Beside an ROV's 110 mm hull, between hull and side plate, there is room for a float on each flank, 400 a year in all. The hull's axis is at z = 111 above the ground and the side plate's inner face at y = 75 from the centreline. Saddles close the space at x = ±65.5. The float has to come away upward with the cover, so it is glued to the foam block above it, whose lip has its outer face at y = 68 and its underside at z = 148. The cover's rim hangs at z = 170, and a cable passes below with its top at z = 75. The depth is 80 m.

What matters is to fill a narrow slot and still lift out freely. Rigid PVC foam cut from sheet suits that, since the piece is a slab with one step. It has to be a closed-cell grade of 0.13 g/cm³ that is good for 100 m, since the water presses with 0.8 MPa at 80 m and would crush the lightest grades.

It is 130 mm long, which leaves 0.5 mm to each saddle, and 18 mm thick, from y = 56.5 to 74.5. The hull's flank is therefore 1.5 mm away and the side plate 0.5 mm. It reaches from z = 81, clear of the cable, to z = 168, just under the cover's rim.

Above z = 148 the inner 11.5 mm are cut away. The 6.5 mm that remain reach up outside the lip of the block above, while the ledge meets its underside. This gives glue on two faces at right angles over the full length. The lift is only about 0.173 × 0.87 × 9.8 = 1.5 N. The two lower corners are rounded by 6 mm.

The model, in CadQuery:

```python
"""Middle cheek."""

import cadquery as cq

COVER_Z = (170, 213)  # rim, top
COVER_WALL = 2
FLOAT_TOP = COVER_Z[1] - COVER_WALL
FLOAT_HALF = 68
FLOAT_Z = (148, 160.5)  # of the foam block above: its underside, and the ceiling of the cable ways in it, which is not used here
MID_FLOAT_L = 130
CHEEK = (56.5, 81, 168)  # floats beside the hull: inner face, lower and upper edge
MID_CHEEK = (MID_FLOAT_L, 18)  # length, thickness


def cheek(length, thickness):
    """Rigid foam beside the hull, glued round the lip of the float above; it comes off with the cover. X runs along the hull, Y is the height above the ground, and Z runs outward from 0 on its inner face."""
    inner, low, high = CHEEK
    lip = cq.Workplane("XY", origin=(0, FLOAT_Z[0], 0)).box(
        2 * length, FLOAT_TOP - FLOAT_Z[0], FLOAT_HALF - inner, centered=(True, False, False)
    )
    return (
        cq.Workplane("XY", origin=(0, low, 0))
        .box(length, high - low, thickness, centered=(True, False, False))
        .edges("|Z and <Y")
        .fillet(6)
        .cut(lip)
    )


result = cheek(*MID_CHEEK)
```
